- Root of a drone's tilting spray lance: joins the lance's tube to the shaft that tilts it.
- Datum: the tilt axis is y; the lance runs along x.
- Shaft: 8 mm, with a 3 mm cross hole along x at the centre.
- Spacers of 10.4 mm diameter bear on the hub from both sides, at y ±16.
- Carbon tube: 30 mm outside, starting at x 24, with a 4.1 mm cross hole along y at x 61.
- End stop: a fixed plate at y 29 to 33 has a curved slot of 18 mm radius for a 6 mm pin, 28 mm long, which the hub must hold.
- Drive and balance spring together can bring 13 N m through the shaft; the stop sees 10.
- Little play at the shaft; the tube must be replaceable.
- Outdoors, wet. 60 a year.

The shaft's torque enters through a 3 mm dowel: 13 N m over 12 mm is 1,080 N, or 90 MPa on 4 mm of pin each side. That is too much for printed nylon but easy for 6061. The body is round, so it is turned and bored, then milled and drilled.

It is 36 mm in diameter and 80 mm long. The 30.15 mm bore takes 46 mm of tube, under a wall of 2.9 mm, and an M4 bolt at x 61 holds it with its head and nut on small flats. Two flats at y ±16 give the spacers square faces.

The shaft's hole is 8.03 mm. The dowel's is 2.98, so the pin is tight in the hub and leaves no rattle there.

The stop pin sits 13 mm deep at x 18. At 10 N m it takes 556 N. Its hole stays 3 mm clear of the tube's bore. The hub is anodised.

The part in build123d (millimetres):

```python
"""Lance hub."""

from math import radians, tan
from build123d import *

LEAD_IN = 0.5
SOCKET_FLAT_D = 10
CHEEK_X = 29
CHEEK_T = 4
CHEEK_FACE = CHEEK_X + CHEEK_T
PIN_D = 3
PIN_TIGHT = PIN_D - 0.02
TILT_SHAFT_D = 8
TILT_BORE = TILT_SHAFT_D + 0.03
STOP_D = 6
STOP_R = 18
STOP_L = 28
DOWEL_TIGHT = 0.02
LANCE_D = 30
LANCE_ROOT = 24
LANCE_BOLT = 61
LANCE_HUB_D, LANCE_HUB_FROM, LANCE_HUB_TO, LANCE_HUB_FLAT = 36, -10, 70, 16
X, Y, Z = Vector(1, 0, 0), Vector(0, 1, 0), Vector(0, 0, 1)
UP = (Align.CENTER, Align.CENTER, Align.MIN)
CUT = Mode.SUBTRACT


def aim(at, direction):
    """A place whose z axis points in that direction."""
    return Plane(Vector(at), z_dir=Vector(direction)).location


def boss(spots, direction, d, height, mode=Mode.ADD):
    """Round bosses that rise from the spots in that direction."""
    with Locations(*[aim(p, direction) for p in spots]):
        Cylinder(d / 2, height, align=UP, mode=mode)


def hole(spots, direction, d, depth, lead=0, point=0):
    """Holes from the spots in that direction, with a lead-in chamfer and a drill point of that angle."""
    boss(spots, direction, d, depth, CUT)
    if lead:
        with Locations(*[aim(p, direction) for p in spots]):
            Cone(d / 2 + lead, d / 2, lead, align=UP, mode=CUT)
    if point:
        with Locations(*[aim(Vector(p) + Vector(direction) * depth, direction) for p in spots]):
            Cone(d / 2, 0, d / 2 / tan(radians(point / 2)), align=UP, mode=CUT)


def block(xs, ys, zs, mode=Mode.ADD, r=0):
    """A block between these coordinates, with upright corners of radius r."""
    with BuildSketch(Plane.XY.offset(min(zs))) as plan:
        with Locations((sum(xs) / 2, sum(ys) / 2)):
            sizes = abs(xs[1] - xs[0]), abs(ys[1] - ys[0])
            RectangleRounded(*sizes, r) if r else Rectangle(*sizes)
    extrude(plan.sketch, abs(zs[1] - zs[0]), dir=Z, mode=mode)


LANCE_HUB_BORE, LANCE_HUB_BOLT_FLAT = LANCE_D + 0.15, LANCE_HUB_D / 2 - 0.8

r = LANCE_HUB_D / 2
with BuildPart() as part:
    boss([(LANCE_HUB_FROM, 0, 0)], X, LANCE_HUB_D, LANCE_HUB_TO - LANCE_HUB_FROM)
    chamfer(part.edges().filter_by(GeomType.CIRCLE), LEAD_IN)
    hole([(LANCE_HUB_TO, 0, 0)], -X, LANCE_HUB_BORE, LANCE_HUB_TO - LANCE_ROOT, LEAD_IN)
    for s in (1, -1):
        block((LANCE_HUB_FROM, -LANCE_HUB_FROM), (s * LANCE_HUB_FLAT, s * r), (-r, r), CUT)
        hole([(LANCE_BOLT, s * LANCE_HUB_BOLT_FLAT, 0)], Y * s, SOCKET_FLAT_D, 2)
    hole([(0, -r, 0)], Y, TILT_BORE, LANCE_HUB_D)
    hole([(LANCE_HUB_FROM, 0, 0)], X, PIN_TIGHT, LANCE_ROOT - LANCE_HUB_FROM)
    hole([(LANCE_BOLT, r, 0)], -Y, 4.1, LANCE_HUB_D)
    hole([(STOP_R, r, 0)], -Y, STOP_D - DOWEL_TIGHT, r - CHEEK_FACE + STOP_L + 1, point=140)

result = part.part
```
